- Lets warm air out of a small drone's side wall; on one side a memory card also passes through it. One piece should serve both sides.
- Opening, from its centre: a field 20.4 wide and 11 high, with wings that taper from 7.4 to 4.5 high and end 17.9 mm out, corners R2.5.
- The wall is about 0.95 mm thick. Behind its outer face, ribs end at 2.1 mm depth, 17.3 mm either side of centre; others back the field's upper and lower edges at 1.2 mm.
- Card: 11 mm wide, between 4.35 and 5.35 mm below centre.
- On the side without a card, the wall has a tongue 12.4 mm wide that rises from the opening's lower edge to 4 mm below centre.
- It drops in from above before the upper half of the wall closes over it.
- Loads: a thumb's push and a parcel's knocks.
- 60,000 a year.

Both sides get the same moulding, so one ABS mould makes all 60,000. The card slot is therefore in every piece. It is 12.6 mm wide and open at the bottom, and on the other side the wall's tongue fills it.

The face is 1.05 mm thick and 0.1 mm smaller than the opening all round. A flange behind the wings, 0.9 mm thick, reaches 0.9 mm past the opening's edge. Wall and ribs trap it, so the grille needs no glue or screws. Nearly all of the middle field has no flange, because ribs back it directly and the card needs the room.

Thirty holes of 1 mm give 30 x 0.785 = 24 mm² for air, less a little where ribs stand behind the outer rows. They stand in seven columns at 2.6 mm and four rows at 2.2 mm, with one more on each side of the slot. At that pitch at least 1.2 mm of plastic stays between holes, which a mould fills easily.

The model, in build123d:

```python
"""Side grille. The origin is at the opening's centre, on the back of the 1.05 mm face; y points up and z out of the drone.
TAB_Z and SLOT_Z are the heights of the opening's centre and of the tongue's top above the drone's underside."""

from build123d import *

PLAY = 0.1  # between mouldings
TAB_Z = 6.4
FIELD_W, FIELD_H, GRILLE_L, WING_ROOT_H, WING_TIP_H, WING_R = 20.4, 11, 35.8, 7.4, 4.5, 2.5
VENT_D, VENT_PITCH, VENT_COLUMNS, VENT_ROWS = 1, (2.6, 2.2), 7, 4
GRILLE_T = 1.05
GRILLE_LAP = 0.9
SLOT_W = 12.4
SLOT_Z = 2.4


def grille_outline(grow=0, slot=True):
    """Middle field and two wings, about the field's centre."""
    with BuildSketch() as outline:
        half = [(FIELD_W / 2, WING_ROOT_H / 2), (GRILLE_L / 2, WING_TIP_H / 2), (GRILLE_L / 2, -WING_TIP_H / 2), (FIELD_W / 2, -WING_ROOT_H / 2)]
        Polygon(*[(x, -y) for x, y in half], *[(-x, y) for x, y in half], align=None)
        fillet([v for v in outline.vertices() if abs(v.X) > FIELD_W / 2 + 1], WING_R)
        Rectangle(FIELD_W, FIELD_H)
        if slot:
            with Locations((0, SLOT_Z - TAB_Z)):
                Rectangle(SLOT_W, FIELD_H, align=(Align.CENTER, Align.MAX), mode=Mode.SUBTRACT)
        if grow:
            offset(amount=grow, kind=Kind.INTERSECTION)
    return outline.sketch


with BuildPart() as grille:
    extrude(grille_outline(-PLAY), amount=GRILLE_T)
    # flange behind the wings, trapped between wall and rib
    with BuildSketch():
        add(grille_outline(GRILLE_LAP, slot=False))
        add(grille_outline(-GRILLE_LAP, slot=False), mode=Mode.SUBTRACT)
        Rectangle(2 * GRILLE_L, FIELD_H - 1, mode=Mode.INTERSECT)
        Rectangle(FIELD_W - 2 * GRILLE_LAP, 2 * FIELD_H, mode=Mode.SUBTRACT)
    extrude(amount=-GRILLE_LAP)
    with BuildSketch():
        with Locations((0, VENT_PITCH[1] / 2)):
            with GridLocations(*VENT_PITCH, VENT_COLUMNS, VENT_ROWS):
                Circle(VENT_D / 2)
        with Locations((0, -VENT_PITCH[1] * VENT_ROWS / 2)):
            with GridLocations(VENT_PITCH[0] * (VENT_COLUMNS - 1), 0, 2, 1):
                Circle(VENT_D / 2)
    extrude(amount=GRILLE_T, mode=Mode.SUBTRACT)

result = grille.part
```
